Under each rotor of a toy quadcopter, a gear drive needs closing off from fingers while warm air gets out. Take the rotor's axis as origin, x outward, z from the floor: the pod's rim is 34 mm across at z = 15 and runs inward into a 14.4 mm wide arm, where the next cover starts at x = -29 and rests two lugs (y = ±4.7, underside z = 12.05) on this part. Inside turn a 25.6 mm gear at z 6.4 to 8.4, a 3.5 mm pinion at x = -13.95 down to z = 5.5, and a shaft whose head ends at z = 5.6 and may drop only 0.3 mm when its propeller is off. The motor's sleeve, 10.1 mm across, comes down on the pinion's axis to z = 9.5. Screws of 1.4 x 5 mm go up at x = -25.4, into a boss ending at z = 13.3, and at x = 15.6, where the part also clamps a guard's tongue lying on z = 15; hard landings can press the pod to the floor, and 400,000 are needed a year.

The outer screw is the tight spot: its head must pass within a few millimetres of the gear. It gets a recess open to the side, shut off from the gear by a wall about 0.9 mm thick that clears the teeth by 0.3 mm. The head bears at z = 13, so 2 mm of plastic presses the guard's tongue upward.

The rest is a bowl with 1.0 mm walls and its floor at z = 3.4, joined to a trough round the pinion and a short length of arm. ABS, injection moulded and parted at the rim, suits the shape and the number.

A pip in the middle of the floor ends at z = 5.3 and catches the shaft after 0.3 mm, so a propeller can be pushed on from above. Five 6.6 mm holes round it let the air out. A stub below reaches z = 1.4 and touches the floor before the bowl does.

The model, in CadQuery:

```python
"""Pod cover."""

import math
import cadquery as cq

SEAM = 15  # height of the seam of body and arms
DRAFT, RIB_DRAFT = 2, 0.7
SMALL = dict(well=3.1, clear=1.6, boss=3.2)
ARM_WALL = 1.0
ARM_W, ARM_BOTTOM, ARM_EDGE = 14.4, 11, 1.2
ROOT_X = -92
POD_R = 17
BOWL_R, BOWL_Z = 15.9, 3.4
COVER_SCREW_X, COVER_SEAT_Z = -25.4, 12.3
COVER_JOINT_X = -29
GUARD_SCREW_X, GUARD_SEAT_Z = 15.6, 13
CAP_X = -15.0
POD_FOOT_R, POD_FOOT_ANGLE, POD_FOOT_H = 12.6, -80, 2
MODULE = 0.3
GEAR_TEETH = 84
SHIFT = 0.4
GEAR_Z = 6.4
GEAR_ROOM_R = MODULE * (GEAR_TEETH / 2 + 1 - SHIFT) + 0.3
SHAFT_HEAD_H = 0.8
SHAFT_DROP = 0.3  # onto a pip of the pod cover, which holds the shaft up while its propeller is fitted


def tan(degrees):
    return math.tan(math.radians(degrees))


def polar(r, degrees):
    return r * math.cos(math.radians(degrees)), r * math.sin(math.radians(degrees))


def pin(d, z0, z1, at=(0, 0), draft=RIB_DRAFT):
    """A round post or core of diameter d at z0 that narrows toward z1."""
    height = abs(z1 - z0)
    base = cq.Vector(*at, min(z0, z1))
    up = cq.Vector(0, 0, 1)
    if not draft:
        return cq.Workplane(obj=cq.Solid.makeCylinder(d / 2, height, base, up))
    wide, narrow = d / 2, d / 2 - height * tan(draft)
    low, high = (wide, narrow) if z1 > z0 else (narrow, wide)
    return cq.Workplane(obj=cq.Solid.makeCone(low, high, height, base, up))


def rib(x0, x1, y0, y1, z0, z1, draft=RIB_DRAFT):
    """A block over this rectangle at z0 that narrows toward z1."""
    return (
        cq.Workplane("XY", origin=((x0 + x1) / 2, (y0 + y1) / 2, z0))
        .rect(abs(x1 - x0), abs(y1 - y0))
        .extrude(z1 - z0, taper=draft)
    )


def beam(inset):
    """The arm's plain bar below the seam."""
    top, width = SEAM + bool(inset), ARM_W - 2 * inset
    return (
        cq.Workplane("XY", origin=(ROOT_X / 2, 0, top))
        .slot2D(-ROOT_X + width, width)
        .extrude(ARM_BOTTOM + inset - top, taper=DRAFT)
        .faces("<Z")
        .edges()
        .fillet(ARM_EDGE - inset)
    )


def bowl_skin(inset=0.0):
    """The pod cover's outer body below the seam, or with an inset the room inside it."""
    top, low = SEAM + bool(inset), BOWL_Z + inset
    lean = math.degrees(math.atan((POD_R - BOWL_R) / (SEAM - BOWL_Z)))
    bowl = pin(2 * (POD_R - inset + (top - SEAM) * tan(lean)), top, low, draft=lean)
    bowl = bowl.faces("<Z").edges().fillet(2 - inset)
    # round the motor's sleeve
    trough = pin(ARM_W - 0.5 - 2 * inset, top, low + 0.2, (CAP_X, 0), 3)
    trough = trough.faces("<Z").edges().fillet(3.2 - inset)
    return bowl.union(trough).union(beam(inset))


def guard_well():
    """The recess in the bowl through which the guard's screw is reached; a wall shuts it off from the gear."""
    half = SMALL["well"] / 2 + 0.1
    return rib(GUARD_SCREW_X - half + 0.05, POD_R + 2, -half, half, BOWL_Z - 1, GUARD_SEAT_Z)


def cover_boss(x):
    return pin(SMALL["well"] + 2.4, ARM_BOTTOM + ARM_WALL / 2, COVER_SEAT_Z + 1.8, (x, 0), 1)


def cover_boss_holes(x):
    """The well for the screw's head, its hole, and the recess that centres the arm's boss."""
    top = COVER_SEAT_Z + 1
    return [
        pin(SMALL["well"], ARM_BOTTOM, COVER_SEAT_Z, (x, 0), 0),
        pin(SMALL["clear"], COVER_SEAT_Z, top, (x, 0), 0),
        pin(SMALL["boss"] + 0.35, top + 0.8, top, (x, 0), 8),
    ]


x, half = COVER_SCREW_X, SMALL["well"] / 2 + ARM_WALL + 0.2

foot = pin(3.8, BOWL_Z + 1.5, BOWL_Z - POD_FOOT_H, polar(POD_FOOT_R, POD_FOOT_ANGLE), 12)
foot = foot.faces("<Z").edges().fillet(0.7)
room = bowl_skin(ARM_WALL).cut(rib(GEAR_ROOM_R, POD_R + 2, -half, half, BOWL_Z, SEAM + 2))
cover = bowl_skin().union(foot).cut(room)

# the arm beyond the joint belongs to the arm cover
beyond = cq.Workplane("XY").box(80, 40, 40, centered=(False, True, False)).translate((COVER_JOINT_X - 80, 0, 0))
cover = cover.cut(beyond)

cover = (
    cover.union(cover_boss(x))
    .union(pin(SMALL["well"] + 0.8, SEAM, GUARD_SEAT_Z, (GUARD_SCREW_X, 0), DRAFT))
    .union(pin(2.2, BOWL_Z + ARM_WALL, GEAR_Z - SHAFT_HEAD_H - SHAFT_DROP, draft=15))
)
for hole in cover_boss_holes(x):
    cover = cover.cut(hole)
cover = cover.cut(guard_well()).cut(pin(SMALL["clear"], SEAM, GUARD_SEAT_Z, (GUARD_SCREW_X, 0), 0))

# cooling air leaves here
vents = cq.Workplane("XY", origin=(0, 0, BOWL_Z)).polarArray(7, 27, 360, 5).circle(3.3).extrude(ARM_WALL)

result = cover.cut(vents)
```
